A radio receiver of 2.5 g, 14 by 24 mm, has to be held on the flat plastic floor of a drone's belly, with its underside 1 mm above the floor. Its bind button, 3.5 mm across, points down through a finger hole in that floor, 8 mm across below and 7.4 mm at the floor's upper face. Both are centred 8 mm from the receiver's middle, toward one end, and must stay free. At full thrust the receiver loads its mounting with about 0.1 N, and the motors shake it all the time. A finger on the button pushes it up, off the floor, with about 3 N. It is fitted once, by hand, 20,000 times a year.

At 2.5 g, screws and a bracket would weigh more than they are worth. A piece of adhesive foam holds the receiver and softens the shaking, and die cutting makes it in one stroke.

The foam is 1 mm thick, which sets the height that the button needs. It is as wide as the receiver, 14 mm, and 15 mm long. Laid flush with the end away from the button, it stops 3 mm past the receiver's middle, 1.3 mm short of the finger hole's upper edge, so no adhesive shows in the hole.

The area is about 209 mm², so 0.1 N comes to 0.0005 MPa, far below what such tape holds. The finger on the button asks far more: 3 N, 12.5 mm from the foam's middle, pulls at the edge near the button with 3 / 209 + 3 × 12.5 / (14 × 15² / 6) = 0.086 MPa. Acrylic foam tape bears about 0.5 MPa in a short pull and soft sponge tape much less, so the foam has to be acrylic. Corners of 1 mm radius keep it from peeling.

The part in build123d (millimetres):

```python
"""Receiver tape, about its own middle, which lies 4.5 mm from the receiver's, away from the button; z from the floor."""

import math
from build123d import *

PAD_T = 1
RX_SIZE = (14, 24, 4)
RX_TAPE_L = 15


def box_corners(u0, u1, v0, v1, radius=0):
    return [(u0, v0, radius), (u1, v0, radius), (u1, v1, radius), (u0, v1, radius)]


def centred(u, v, width, length, radius=0):
    return box_corners(u - width / 2, u + width / 2, v - length / 2, v + length / 2, radius)


def neighbours(corners):
    """Each corner with its radius, and the unit ways into it and out of it."""
    spots = [Vector(u, v) for u, v, _ in corners]
    return [(p, c[2], (p - a).normalized(), (b - p).normalized()) for c, a, p, b in zip(corners, spots[-1:] + spots, spots, spots[1:] + spots[:1])]


def outline(corners, level=0, plane=Plane.XY):
    """A sketch of the outline, at that level over the plane."""
    with BuildSketch(plane.offset(level)) as sketch:
        with BuildLine():
            ends = []
            for p, radius, into, out in neighbours(corners):
                leg = radius * math.tan(math.acos(into.dot(out)) / 2)
                ends.append((p - into * leg, p + out * leg))
                if radius:
                    TangentArc(*ends[-1], tangent=into)
            for (_, a), (b, _) in zip(ends, ends[1:] + ends[:1]):
                Line(a, b)
        make_face()
    return sketch.sketch.face()


RECEIVER_TAPE = centred(0, 0, RX_SIZE[0], RX_TAPE_L, 1)

with BuildPart() as tape:
    extrude(outline(RECEIVER_TAPE), PAD_T)

result = tape.part
```
